The hollow grip of a hand exerciser holds a sensor board and needs its upper side closed. Measure from the grip's axis and mid-length. The opening is 71 mm long, and its seam lies 2 mm above the axis, level with the top of the board, which is 70 by 21 mm and must be held down at its ends. Parts on the board stand up to 7 mm high, within 28 mm of the middle. M2 screws, 16 mm long, reach threads in the grip at x = ±31.5 mm, between 0.8 and −3.2 mm in height. A USB-C plug of 12.35 by 6.5 mm enters from the palm side at x = −15 mm, 3.6 mm up, and a switch is worked at x = 8 mm. A silicone sleeve with a 28.4 mm bore goes over everything. Sweaty hands squeeze it; 20 a year.

The sleeve sets the outside: a segment of a cylinder of 14.2 mm radius, cut flat at the seam. It is 70.6 mm long, 0.2 mm short of the opening at each end.

Inside, a bore of 12.3 mm radius between x = ±28 mm leaves a 1.9 mm wall and 10.3 mm of height above the middle of the board. The ends beyond it stay solid. They press the board down and carry the screws, whose heads sink to a seat 11 mm above the axis, so nothing stands up under the sleeve.

On the palm side a slot of 12.8 by 6.8 mm passes the plug, and one 8 mm long opens to the switch. Both cut through the seam, so the grip below needs matching notches.

PLA is printed on the flat seam face, which comes out true without machining. The sleeve keeps sweat from the ports, so the print needs no seal.

The part in CadQuery (millimetres):

```python
"""Grip cover. The grip's axis runs along x at y = -95, z = 0, with its mid-length at x = 0; the palm side faces +y."""

import cadquery as cq

LEVER = 95
GRIP_R = 15
COVER_HALF = 35.5
CAVITY_R = 12.3
CAVITY_HALF = 28
COVER_SCREW_X = 31.5
TRAY_RISE = 2
GRIP_USB_X = -15
GRIP_USB_Z = 1.6
GRIP_SWITCH_X = 8
SKIN_T = 0.8
USB_SLOT = (12.8, 6.8)  # takes the 12.35 x 6.5 grip of a USB-C plug
CLEAR = {2: 2.4, 3: 3.4, 4: 4.5, 5: 5.5, 6: 6.6}


def rod(r, half):
    """A cylinder on the grip's axis, centred on its mid-length."""
    return cq.Workplane("YZ", origin=(0, -LEVER, 0)).circle(r).extrude(half, both=True)


def grip_ports():
    """Openings for a USB-C plug and the power switch, on the palm side."""
    y = -LEVER + CAVITY_R - 3
    depth = GRIP_R + 1 - (CAVITY_R - 3)
    usb = cq.Workplane("XY", origin=(GRIP_USB_X, y, TRAY_RISE + GRIP_USB_Z)).box(
        USB_SLOT[0], depth, USB_SLOT[1], centered=(True, False, True)
    )
    switch = cq.Workplane("XY", origin=(GRIP_SWITCH_X, y, TRAY_RISE - 0.6)).box(
        8, depth, 4.6, centered=(True, False, False)
    )
    return usb.union(switch)


COVER_SCREW_SEAT = 11


def screw_bores(d, start, end):
    return (
        cq.Workplane("XY", origin=(0, -LEVER, start))
        .pushPoints([(-COVER_SCREW_X, 0), (COVER_SCREW_X, 0)])
        .circle(d / 2)
        .extrude(end - start)
    )


above_tray = cq.Workplane("XY", origin=(0, -LEVER, TRAY_RISE)).box(
    2 * COVER_HALF, 2 * GRIP_R, GRIP_R, centered=(True, True, False)
)

cover = (
    rod(GRIP_R - SKIN_T, COVER_HALF - 0.2)
    .intersect(above_tray)
    .cut(rod(CAVITY_R, CAVITY_HALF))
    .cut(grip_ports())
    .cut(screw_bores(CLEAR[2], 0, GRIP_R))
    .cut(screw_bores(4.4, COVER_SCREW_SEAT, GRIP_R + 1))
)

result = cover
```
